- Job: turn air pressure into a push on a gripper's jaw lever. Two work back to back from one chamber.
- Datum: the middle of the chamber, on the cylinder axis; distances run outward.
- Cylinder: 10 mm H7 in anodised aluminium, greased, ending at 8.8 mm with a 0.5 mm lead-in. A 12 mm guide follows, out to 15.5 mm. The 9 mm slot in which the lever swings cuts through it, and leaves an arc of 83° on either side.
- The lever's rounded heel touches at 11.04 mm at rest and moves 4.5 mm outward. Contact wanders up to 0.9 mm off the axis.
- The return stroke must end on the step at 8.8 mm.
- Air enters by a 2 mm hole at the datum.
- Seal: U-cup 7×10×2 mm, which must stay in the 10 mm bore.
- One piston of each pair carries a 4×8 mm magnet for a position switch.
- 8 bar at most, 63 N; up to 60 °C; 3,000 a year.

Acetal slides on greased anodised aluminium without a separate guide ring, and it doesn't disturb the magnet's field. The shape is round throughout, so it is turned from bar.

- **Guiding:** a 9.85 mm head and an 11.85 mm collar, 9.6 mm apart over their outer ends. The off-axis push of 63 N × 0.9 mm becomes only 6 N on each. It acts along the lever's slot, so the collar bears on the edges of the guide's two arcs, with about 4.5 N on each edge.
- **Stop:** the collar's inner face lands on the step, which leaves the pressure face 0.7 mm from the middle, so air can get in.
- **Seal groove:** 7 mm in diameter, from 0.9 to 3.05 mm behind the face. At full stroke it ends at 8.26 mm, just short of the lead-in.
- **Play:** 0.15 mm. The magnet is pressed into a 3.9 mm hole and can swell the head by 0.1 mm at most; 60 °C adds about 0.035 mm. It still runs free.
- **Nose:** flat, 6 mm wide, for the heel to bear on.

Both pistons have the magnet's hole, so there is one part to make.

The model, in CadQuery:

```python
"""Piston: origin on the pressure face, Z outward along the axis. At rest this face is 0.7 mm from the middle of the chamber."""

from math import cos, radians, sin
import cadquery as cq

EDGE, BREAK = 0.3, 0.15  # chamfer on edges and lead-ins; on an edge that is only broken
LEVER_POCKET_X = 8.8
PIVOT_X = 10.5
BORE_D = 10
GUIDE_D = 12  # it carries the piston's collar over the whole stroke
OPEN = 5  # degrees outward from parallel, at rest
FLANK = 5  # the jaw's straight outer side, from its pivot
HEEL, HEEL_R = (FLANK, 16.5), 3  # the piston bears here
PISTON_X = 0.7  # its face at rest, from the middle of the chamber, with the collar on the step
PISTON_D = BORE_D - 0.15  # it still runs free when the magnet has swelled it, and warm
COLLAR_D, COLLAR_LENGTH, NOSE_D = GUIDE_D - 0.15, 1.8, 6
GROOVE_D, GROOVE_FROM, GROOVE_WIDTH = 7, 0.9, 2.15
MAGNET_HOLE, MAGNET_DEPTH = 3.9, 8.3


def turned(point, degrees):
    """A point turned about the origin."""
    a = radians(degrees)
    return point[0] * cos(a) - point[1] * sin(a), point[0] * sin(a) + point[1] * cos(a)


PISTON_LENGTH = round(PIVOT_X + turned(HEEL, OPEN)[0] - HEEL_R - PISTON_X, 2)
COLLAR_FROM = LEVER_POCKET_X - PISTON_X


def piston_profile():
    """Radius and height, from the pressure face to the nose."""
    r, collar, groove_to = PISTON_D / 2, COLLAR_D / 2, GROOVE_FROM + GROOVE_WIDTH
    return [(r - EDGE, 0), (r, EDGE), (r, GROOVE_FROM), (GROOVE_D / 2, GROOVE_FROM), (GROOVE_D / 2, groove_to), (r, groove_to), (r, COLLAR_FROM),
            (collar - BREAK, COLLAR_FROM), (collar, COLLAR_FROM + BREAK), (collar, COLLAR_FROM + COLLAR_LENGTH), (NOSE_D / 2, PISTON_LENGTH)]


r = MAGNET_HOLE / 2
result = (
    cq.Workplane("XZ")
    .polyline([*piston_profile(), (0, PISTON_LENGTH), (0, MAGNET_DEPTH), (r, MAGNET_DEPTH), (r, EDGE), (r + EDGE, 0)])
    .close()
    .revolve(360, (0, 0, 0), (0, 1, 0))
)
```
